Closes and feeds a slotted rodless air cylinder. One piece serves both ends, turned round, and both hoses can go to either cap. In mm: x inward from the outer face, z up from the barrel's underside, which lies 0.3 below the cap's.

- Barrel from x 28: oval bore 38 x 24.6 at z 24.5; M6 threads at (y, z) (±14, 39.8), (0, 7.2); ducts 13 x 7 at (±15.8, 7).
- G1/8 hoses in two of the cylinder's four ports, plugs in the others; M6 foot screws at (±20, 22).
- Cushion spigot, 9 across, on the bore's axis to x 10.5. Its seal is 14.5 across and 3.3 long over its feet, and floats 0.7.
- Throttle needle: M5 x 0.5, O-ring 3.5 x 1.5, 7 mm snap ring; set from above.
- Bumper: barbed pegs, 7.5 across, y ±12.5.
- Inner band, 12.2 wide, to x 15.5, under an M3 screw.
- Outer band, 16 wide, at z 44.7, under an M4-screwed clamp.
- Round 4 mm switches, which slide through the cap into the barrel's grooves at (±22.55, 39.1).
- 8 bar, peaks of 26. 6,000 a year.

With air ways meeting from several sides, this is a machining job: a slice of extruded 6061-T6, milled and drilled from five sides, then anodised. The extrusion already gives the outline.

An oval spigot, 7 mm long, centres the cap in the bore and carries a 2 mm ring squeezed into 1.6 mm. At 26 bar the cap is pushed off with 2.6 x 805 = 2,090 N, and the lower screw takes the most, 2,090 x 15.3 / 32.6 = 980 N.

The upper port opens into the cushion well. The lower one feeds the duct on its own side. On the other side a 4.5 mm riser, shut below by a pressed ball, joins the second duct to the well. Turned round, the same piece therefore feeds the far chamber.

The needle's bore is 7 mm at the snap ring and 6 mm at the O-ring, with a cone of 20° a side between, so the O-ring passes the snap ring's groove before it is squeezed.

The part in CadQuery (millimetres):

```python
"""End cap."""

from math import radians, tan
import cadquery as cq

WIDTH = 58
LEAD_IN, EDGE = 0.5, 0.3  # chamfers
AXIS_Z = 24.5
BORE_W, BORE_H = 38, 24.6
BORE_R = BORE_H / 2
OVAL_FLAT = BORE_W - BORE_H  # straight sides of the bore's oval, and of the spigot's
MOUTH_ANGLE = 30
KNEE_W = 8
CAP_L, CAP_TOP_Z, CAP_FOOT_Z, CAP_EDGE = 28, 51.5, 0.3, 0.4
CAP_SCREWS = [(-14, 39.8), (14, 39.8), (0, 7.2)]
CAP_SCREW_HOLE = 6.6
CBORE_D = 11
CBORE_DEPTH = 6.5
FOOT_HOLES, FOOT_THREAD, FOOT_DRILL = [(-20, 22), (20, 22)], 10, 11.6
UPPER_PORT, LOWER_PORT = (18.5, AXIS_Z), (9.5, 9.5)  # G1/8 to ISO 228-1
G18_D = 9.728
G18_CORE = 8.8
SPOT_D, SPOT_DEPTH = 17, 1.8
PORT_THREAD, UPPER_PORT_DEPTH, LOWER_PORT_DEPTH = 8.5, 10, 15  # from the spot face
SPIGOT_L, SPIGOT_R = 7, BORE_R - 0.2
SPIGOT_END = CAP_L + SPIGOT_L
CORD_GAP = 1.2
BORE_RING_X = CAP_L + 3.5
BORE_CORD_GAP = 1.6
BORE_GROOVE_W = 2.6
WELL_D, WELL_FLOOR = 11, 4  # takes the cushion spigot
GLAND_D, GLAND_W, GLAND_LIP_D, GLAND_LIP = 15, 4, 12.5, 1.2
GLAND_X = SPIGOT_END - GLAND_LIP - GLAND_W
CROSS_D, CROSS_END_Y = 6, 17  # upper port to well and riser
RISER_Y, RISER_D = 14.5, 4.5
BALL_SEAT_D = 4.93
BALL_SEAT_DEPTH = 3.9
FEED_D, FEED_Z = 5, 8  # drillings to the ducts
BYPASS, BYPASS_D = (6, 32.5), 3  # chamber to needle
PEG_Y, PEG_HOLE_D, PEG_HOLE_DEPTH = 12.5, 6.6, 4  # for the bumper
UNDERCUT_D, UNDERCUT_LIP, UNDERCUT_W = 7.8, 1.5, 2  # takes its barbs
BAND_POCKET_W, BAND_POCKET_H, BAND_POCKET_DEPTH = 17, 5, 15  # the inner band can be drawn 2.5 further in
BAND_POCKET_TOP, BAND_POCKET_LEAD = AXIS_Z + SPIGOT_R + BAND_POCKET_H, 0.8
ANCHOR_SCREW_X = 17.5
CLAMP_POCKET_X, CLAMP_POCKET_W, CLAMP_SCREW_X = 13.2, 21, 23.1
CLAMP_POCKET_R = 2.1
BOSS_D, BOSS_H = 7, 2.5  # the outer band's eye hooks over it
NEEDLE_AT = (7.1, 4)
RECESS_D = 8.6
RECESS_Z = 50.5
SNAP_BORE_D, NEEDLE_BORE_D, NEEDLE_BORE_Z, NEEDLE_TAP_Z, NEEDLE_SEAT_Z, ORIFICE_D = 7, 6, 40.1, 34.5, 31, 2
RING_LEAD_Z, RING_LEAD_ANGLE, RING_LEAD_TOP_R, RING_LEAD_END_R = 46.4, 20, 2.5, 1  # lead-in to ISO 3601-2
RING_LEAD_END_Z = RING_LEAD_Z - (SNAP_BORE_D - NEEDLE_BORE_D) / 2 / tan(radians(RING_LEAD_ANGLE))
ORIFICE_END_Z, NEEDLE_LEAD_D = 27, SNAP_BORE_D + 2 * LEAD_IN * tan(radians(MOUTH_ANGLE))
NEEDLE_THREAD_D = 5
NEEDLE_PITCH = 0.5
SNAP_GROOVE_D = 7.8
SNAP_GROOVE_W = 0.9
SNAP_TOP_Z = 49.5
BARREL_TOP_Z = 45
BAND_BED_Z = BARREL_TOP_Z - 0.3
DUCT_Y, DUCT_Z, DUCT_W, DUCT_H = 15.8, 7, 13, 7
DUCT_RECESS_W, DUCT_RECESS_H = DUCT_W + 3.6, DUCT_H + 3.6
FEEDS = [(-DUCT_Y, LOWER_PORT[0]), (RISER_Y, UPPER_PORT[0] - FEED_D / 2)]  # y of each drilling in a cap, and where it ends
SWITCH_AT = (22.55, 39.1)
SWITCH_WAY_D = 4.4
SWITCH_GROOVE = [(23.4, 35.4, 0.6), (21.6, 38, 0), (23, 41.2, 0)]  # the round seat is cut out of these
CAP_CORNERS = [(WIDTH / 2, CAP_FOOT_Z, 0.6), (WIDTH / 2, 33.4, 9), (26.5, 37.2, 0.5), *SWITCH_GROOVE[:2], (23.3, 41.1, 0), (13.3, CAP_TOP_Z, 1)]


def outline(corners):
    """A closed sketch through corners (u, v, radius)."""
    points = [(u, v) for u, v, _ in corners]
    sketch = cq.Sketch().polygon([*points, points[0]])
    for u, v, radius in corners:
        if radius:
            sketch = sketch.vertices(cq.selectors.NearestToPointSelector((u, v, 0))).fillet(radius).reset()
    return sketch


def symmetric(half):
    """The corners of a half section, followed by their mirror images."""
    return [*half, *[(-u, v, radius) for u, v, radius in reversed(half)]]


def drilled(d, depth, point=140):
    """A blind hole down from z = 0, ending in the drill's point."""
    tip = d / 2 / tan(radians(point / 2))
    profile = [(0, 0), (0, -depth - tip), (d / 2, -depth), (d / 2, 0)]
    return cq.Workplane("XZ").polyline(profile).close().revolve().val()


def tapped(d, core, thread, depth, sink=0.3):
    """A blind tapped hole down from z = 0, with its countersink and its core hole."""
    profile = [(0, 0), (0, -thread), (d / 2, -thread), (d / 2, -sink), (d / 2 + sink, 0)]
    hole = cq.Workplane("XZ").polyline(profile).close().revolve()
    return hole.union(cq.Workplane(obj=drilled(core, depth))).val()


def facing(origin, out):
    """The place of a hole or screw: its z axis points out of the work."""
    return cq.Plane(origin, normal=out).location


def with_switch_seats(corners, d):
    """A section with the round seat of a switch in each shoulder."""
    section = outline(symmetric(corners))
    reach = d / 2 + 0.01
    for side in (-1, 1):
        u, v = side * SWITCH_AT[0], SWITCH_AT[1]
        seat = cq.Location((u, v, 0), (0, 0, 1), 90 - side * 45)
        section = section.push([seat]).circle(d / 2, mode="s").reset()
        corners_of_seat = cq.selectors.BoxSelector((u - reach, v - reach, -1), (u + reach, v + reach, 1))
        section = section.vertices(corners_of_seat).fillet(0.3).reset()
    return section


def cap_rim(grow):
    """The cap's outline without its switch grooves, grown all round."""
    rim = outline(symmetric([*CAP_CORNERS[:3], *CAP_CORNERS[-2:]])).wires().val()
    return rim.offset2D(grow)[0]


well = [(WELL_FLOOR, 0), (WELL_FLOOR, WELL_D / 2), (GLAND_X, WELL_D / 2), (GLAND_X, GLAND_D / 2), (GLAND_X + GLAND_W, GLAND_D / 2),
        (GLAND_X + GLAND_W, GLAND_LIP_D / 2), (SPIGOT_END - LEAD_IN, GLAND_LIP_D / 2), (SPIGOT_END, GLAND_LIP_D / 2 + LEAD_IN), (SPIGOT_END, 0)]
seal_bore = [(0, RECESS_Z, 0), (NEEDLE_LEAD_D / 2, RECESS_Z, 0), (SNAP_BORE_D / 2, RECESS_Z - LEAD_IN, 0), (SNAP_BORE_D / 2, RING_LEAD_Z, RING_LEAD_TOP_R),
             (NEEDLE_BORE_D / 2, RING_LEAD_END_Z, RING_LEAD_END_R), (NEEDLE_BORE_D / 2, NEEDLE_BORE_Z, 0), (0, NEEDLE_BORE_Z, 0)]
steps = [(RECESS_D, CAP_TOP_Z, RECESS_Z), (NEEDLE_THREAD_D, NEEDLE_BORE_Z, NEEDLE_TAP_Z),
         (NEEDLE_THREAD_D - NEEDLE_PITCH, NEEDLE_TAP_Z, NEEDLE_SEAT_Z), (ORIFICE_D, NEEDLE_SEAT_Z, ORIFICE_END_Z),
         (SNAP_GROOVE_D, SNAP_TOP_Z, SNAP_TOP_Z - SNAP_GROOVE_W)]
spot_y = -WIDTH / 2 + SPOT_DEPTH

# round the outer face, past the switch grooves
rims = [cap_rim(x - CAP_EDGE).moved(cq.Plane.named("YZ", (x, 0, 0)).location) for x in (0, CAP_EDGE + 0.1)]
edge_break = cq.Workplane().box(2 * CAP_EDGE, 2 * WIDTH, 3 * CAP_TOP_Z).cut(cq.Solid.makeLoft(rims))

groove = (
    cq.Workplane("YZ", origin=(BORE_RING_X - BORE_GROOVE_W / 2, 0, AXIS_Z))
    .slot2D(BORE_W, BORE_H)
    .slot2D(BORE_W - 2 * BORE_CORD_GAP, BORE_H - 2 * BORE_CORD_GAP)
    .extrude(BORE_GROOVE_W)
)
spigot = (
    cq.Workplane("YZ", origin=(CAP_L, 0, AXIS_Z))
    .slot2D(OVAL_FLAT + 2 * SPIGOT_R, 2 * SPIGOT_R)
    .extrude(SPIGOT_L)
    .faces(">X")
    .chamfer(LEAD_IN)
    .cut(groove)
)
cap = (
    cq.Workplane("YZ")
    .placeSketch(with_switch_seats(CAP_CORNERS, SWITCH_WAY_D))
    .extrude(CAP_L)
    .cut(edge_break)
    .union(spigot)
)

# Cushion well with the gland of its seal, and the bumper's holes
cap = cap.cut(cq.Workplane("XY", origin=(0, 0, AXIS_Z)).polyline(well).close().revolve(360, (0, 0, 0), (1, 0, 0)))
for y in (-PEG_Y, PEG_Y):
    cap = cap.cut(drilled(PEG_HOLE_D, PEG_HOLE_DEPTH).moved(facing((SPIGOT_END, y, AXIS_Z), (1, 0, 0))))
    undercut = cq.Workplane("YZ", origin=(SPIGOT_END - UNDERCUT_LIP - UNDERCUT_W, y, AXIS_Z))
    cap = cap.cut(undercut.circle(UNDERCUT_D / 2).extrude(UNDERCUT_W))

# Cap screws and the feet's threads
cap = cap.cut(cq.Workplane("YZ").pushPoints(CAP_SCREWS).circle(CAP_SCREW_HOLE / 2).extrude(CAP_L))
cap = cap.cut(cq.Workplane("YZ").pushPoints(CAP_SCREWS).circle(CBORE_D / 2).extrude(CBORE_DEPTH))
for y, z in FOOT_HOLES:
    cap = cap.cut(tapped(6, 5, FOOT_THREAD, FOOT_DRILL).moved(facing((0, y, z), (-1, 0, 0))))

# Ports: the upper one feeds this chamber, the lower one the duct to the other cap
for (x, z), depth in ((UPPER_PORT, UPPER_PORT_DEPTH), (LOWER_PORT, LOWER_PORT_DEPTH)):
    spot_face = cq.Workplane("XZ", origin=(x, spot_y, z))
    cap = cap.cut(spot_face.circle(SPOT_D / 2).extrude(SPOT_DEPTH))
    cap = cap.cut(cq.Workplane("XZ", origin=(x, spot_y, z)).circle(G18_D / 2).extrude(-PORT_THREAD))
    cap = cap.cut(drilled(G18_CORE, depth).moved(facing((x, spot_y, z), (0, -1, 0))))
cap = cap.cut(drilled(CROSS_D, CROSS_END_Y - spot_y).moved(facing((UPPER_PORT[0], spot_y, AXIS_Z), (0, -1, 0))))
cap = cap.cut(
    cq.Workplane("YZ", origin=(CAP_L, 0, 0))
    .pushPoints([(-DUCT_Y, DUCT_Z), (DUCT_Y, DUCT_Z)])
    .slot2D(DUCT_RECESS_W, DUCT_RECESS_H)
    .extrude(-CORD_GAP)
)
for y, x in FEEDS:
    cap = cap.cut(drilled(FEED_D, CAP_L - x).moved(facing((CAP_L, y, FEED_Z), (1, 0, 0))))
riser = tapped(BALL_SEAT_D, RISER_D, BALL_SEAT_DEPTH, AXIS_Z - CAP_FOOT_Z, sink=EDGE)
cap = cap.cut(riser.moved(facing((UPPER_PORT[0], RISER_Y, CAP_FOOT_Z), (0, 0, -1))))

# Needle valve, and the way to it from the chamber
cap = cap.cut(cq.Workplane("XZ", origin=(*NEEDLE_AT, 0)).placeSketch(outline(seal_bore)).revolve(360, (0, 0, 0), (0, 1, 0)))
for d, top, bottom in steps:
    cap = cap.cut(cq.Workplane("XY", origin=(*NEEDLE_AT, bottom)).circle(d / 2).extrude(top - bottom))
cap = cap.cut(drilled(BYPASS_D, SPIGOT_END - NEEDLE_AT[0]).moved(facing((SPIGOT_END, *BYPASS), (1, 0, 0))))

# Anchors of the two bands
cap = cap.cut(
    cq.Workplane("YZ", origin=(CAP_L, 0, BAND_POCKET_TOP - BAND_POCKET_H / 2))
    .slot2D(BAND_POCKET_W, BAND_POCKET_H)
    .extrude(-BAND_POCKET_DEPTH)
)
cap = cap.cut(
    cq.Workplane("YZ", origin=(CAP_L - 1.5 * BAND_POCKET_LEAD, 0, BAND_POCKET_TOP - BAND_POCKET_LEAD))
    .slot2D(KNEE_W + 4 * BAND_POCKET_LEAD, 4 * BAND_POCKET_LEAD)
    .extrude(2 * BAND_POCKET_LEAD)
    .faces("<X")
    .chamfer(1.5 * BAND_POCKET_LEAD)
)
cap = cap.cut(
    cq.Workplane("XY", origin=(CLAMP_POCKET_X + CAP_L / 2, 0, BAND_BED_Z))
    .rect(CAP_L, CLAMP_POCKET_W)
    .extrude(CAP_TOP_Z - BAND_BED_Z)
    .edges("|Z")
    .fillet(CLAMP_POCKET_R)
)
cap = cap.union(cq.Workplane("XY", origin=(CLAMP_SCREW_X, 0, BAND_BED_Z)).circle(BOSS_D / 2).extrude(BOSS_H))
for x, d in ((CLAMP_SCREW_X, 4), (ANCHOR_SCREW_X, 3)):  # M4 and M3, through the pocket's roof
    cap = cap.cut(cq.Workplane("XY", origin=(x, 0, BAND_POCKET_TOP)).circle(d / 2).extrude(CAP_TOP_Z - BAND_POCKET_TOP))

result = cap
```
